Needed: 300 a year of the piece that holds a robot's last reducer and its motor on the front of the wrist body. Positions run forward from the wrist body's front face.
- Wrist body: face 74 x 80, bore Ø58 x 10.5 deep, four M4 threads at 60 x 66. Its hollow, 55.5 x 48 with R10 corners and 4.25 mm off centre, breaks through one side of the bore and opens the face out to 36 mm from the axis.
- Reducer: Ø55, case from 0 to 23 mm, with six M3 threads on Ø49 and, inside them, its own 38 x 1.5 O-ring in its rear face. It may be clocked freely.
- Motor: flange face at -10 mm, pilot Ø30, two opposite M4 screws on Ø46, on a diagonal of its square frame.
- The turning tool flange begins at 23.5 mm. Its rear edge has a zero notch, which needs a partner in this piece's front rim.
- Loads: 37 Nm bending and 16 Nm about the axis.
- The motor joint must hold grease, and the wrist joint must keep out splashes.

Reducer and motor need one common axis, so both seats are in one piece, milled from 6061-T6 bar. A 74 x 80 x 10 plate matches the wrist's face. In front of it a Ø60 ring surrounds the reducer with a 2.5 mm wall and ends flush with its case at 23 mm. Behind, a spigot 10 mm long centres in the Ø58 bore and puts the motor at its distance.

The reducer's screws enter from behind, with sunk heads. I turn their circle by 15° so that the two motor threads fall midway between heads. An O-ring groove round the pilot keeps the grease in.

The plate bears metal to metal on its four corners, where the M4 screws are. Between them a recess 0.4 mm deep takes a 0.5 mm gasket, so sealing doesn't tilt the axis. The recess reaches 4.9 mm or more past the wrist's opening all round. Bending puts 37/(2 x 0.060) = 308 N on a screw.

The model, in CadQuery:

```python
"""Wrist nose. Holds the J6 reducer in front and its motor behind. It bears on its four corners, with a gasket in a recess between them."""

import cadquery as cq

FIT = 0.04
MARK_W = 3  # each joint has a pair of notches, which a key of this width lines up at zero
LEAD_IN = 0.5  # chamfer at each seat
GASKET_GAP = 0.4
CORD, CORD_W, CORD_DEPTH = 1.5, 2, 1.2  # an O-ring and its groove: 20% squeeze, 74% fill
CLEARANCE = {3: 3.4, 4: 4.5, 5: 5.5, 6: 6.6, 8: 9, 10: 11}
SERVO_PILOT, SERVO_CIRCLE, SERVO_SCREW = 30, 46, 4
WAVE_BODY, WAVE_CIRCLE, WAVE_COUNT, WAVE_SCREW = 55, 49, 6, 3
WRIST_HALF = 37
WRIST_HIGH = 40
WRIST_FRONT = -47
NOSE_T, NOSE_D, NOSE_END = 10, 60, -70
NOSE_SPIGOT, NOSE_WALL, NOSE_SEAL_W = 58, 10, 12

NOSE_L = WRIST_FRONT - NOSE_END
NOSE_BACK = cq.Workplane(cq.Plane(origin=(0, 0, -NOSE_WALL), xDir=(1, 0, 0), normal=(0, 0, -1)))
NOSE_PLATE = cq.Workplane("XY", origin=(0, 0, NOSE_T))
NOSE_FRONT = cq.Workplane("XY", origin=(0, 0, NOSE_L))

# Plate and round front
nose = (
    cq.Workplane("XY")
    .rect(2 * WRIST_HALF, 2 * WRIST_HIGH)
    .extrude(NOSE_T)
    .edges("|Z")
    .fillet(2)
    .copyWorkplane(NOSE_PLATE)
    .circle(NOSE_D / 2)
    .extrude(NOSE_L - NOSE_T)
)

# Spigot, with the gasket recess around it
spigot = (
    cq.Workplane("XY")
    .circle((NOSE_SPIGOT - FIT) / 2)
    .extrude(-NOSE_WALL)
    .faces("<Z")
    .edges()
    .chamfer(LEAD_IN)
)
gasket = (
    cq.Workplane("XY")
    .circle((NOSE_SPIGOT - FIT) / 2 + NOSE_SEAL_W)
    .circle((NOSE_SPIGOT - FIT) / 2)
    .extrude(GASKET_GAP)
)
nose = nose.union(spigot).cut(gasket)

# Seats for the reducer and the motor's pilot
nose = (
    nose.copyWorkplane(NOSE_FRONT)
    .circle(WAVE_BODY / 2)
    .cutBlind(-NOSE_L)
    .faces(">Z")
    .edges(cq.selectors.RadiusNthSelector(0))
    .chamfer(LEAD_IN)
)
nose = (
    nose.copyWorkplane(NOSE_BACK)
    .hole(SERVO_PILOT)
    .faces("<Z")
    .edges(cq.selectors.RadiusNthSelector(0))
    .chamfer(LEAD_IN)
)

# Reducer case screws, from behind
nose = (
    nose.copyWorkplane(NOSE_BACK)
    .polarArray(WAVE_CIRCLE / 2, -15, 360, WAVE_COUNT)
    .cboreHole(CLEARANCE[WAVE_SCREW], 6, 3.5)
)

# Tapped holes for the motor
nose = (
    nose.copyWorkplane(NOSE_BACK)
    .polarArray(SERVO_CIRCLE / 2, -45, 360, 2)
    .hole(SERVO_SCREW)
)

# Corner screws
nose = (
    nose.copyWorkplane(NOSE_PLATE)
    .rarray(60, 66, 2, 2)
    .cboreHole(CLEARANCE[4], 8, 4.5)
)

# O-ring groove around the pilot
groove_bore = SERVO_PILOT + 3
nose = (
    nose.copyWorkplane(NOSE_BACK)
    .circle((groove_bore + CORD + CORD_W) / 2)
    .circle((groove_bore + CORD - CORD_W) / 2)
    .cutBlind(-CORD_DEPTH)
)

# A zero notch in the round edge
mark_depth, mark_length = 5, 5
nose = (
    nose.copyWorkplane(NOSE_FRONT)
    .center(NOSE_D / 2 - 1 + (mark_length + MARK_W) / 2, 0)
    .slot2D(mark_length + MARK_W, MARK_W)
    .cutBlind(-mark_depth)
)

result = nose
```
